- This part holds a rubber-like bush in the frame, at the top pivot of a rear spring's shackle.
- The frame member is an aluminium 6061-T6 box, 80 high, 50 wide, 3 mm wall. The pivot runs across it, 33 mm below its top and 30 mm ahead of its open rear end. The hole in the member will follow your part.
- A plastic plug fills that open end to a depth of 13 mm.
- The bush is urethane on a steel sleeve, 24.6 mm outside when free and 51.6 mm long, and wants a 24 mm seat.
- Shackle plates pass on both sides, 52 mm apart.
- Load: about 1.2 kN upward when laden, 3 kN in a jolt. Mud and water.
- Two per vehicle, 4,000 a year.

Pressed straight into the box, the urethane would bear on two 3 mm wall edges and be cut by them. A tube through both walls gives it a full seat.

I choose 6061-T6 tube, 32 mm outside and 24 mm inside, sawn to 50 mm, chamfered round the outside of both ends and tumbled. It is the member's own alloy, so it can be welded in at both walls. The 24 mm bore grips the bush with 0.6 mm of press.

At 50 mm the tube ends flush with the member, and the 51.6 mm bush stands out 0.8 mm each side. The shackles therefore meet the bush and not the frame. But 0.8 mm is too little for a weld bead, and round a plain end the shackles would rub on it. So each end has a 2 mm x 45° chamfer round the outside; the weld fills it and is ground flush with the member.

The end plug leaves 17 mm behind the pivot, so the outside radius of 16 mm clears it by 1 mm. A jolt of 3 kN on the two walls, 2 x 32 x 3 mm with the chamfers filled, is about 16 MPa of bearing pressure.

The part in OpenSCAD (millimetres):

```openscad
// Frame eye.

$fn = 96;

EYE_D = 32;
EYE_BORE = 24;
EYE_L = 50;
WELD_GROOVE = 2;  // chamfer round each end; the weld fills it and is ground flush

rotate_extrude()
    polygon([
        [EYE_BORE / 2, 0],
        [EYE_D / 2 - WELD_GROOVE, 0],
        [EYE_D / 2, WELD_GROOVE],
        [EYE_D / 2, EYE_L - WELD_GROOVE],
        [EYE_D / 2 - WELD_GROOVE, EYE_L],
        [EYE_BORE / 2, EYE_L]
    ]);
```
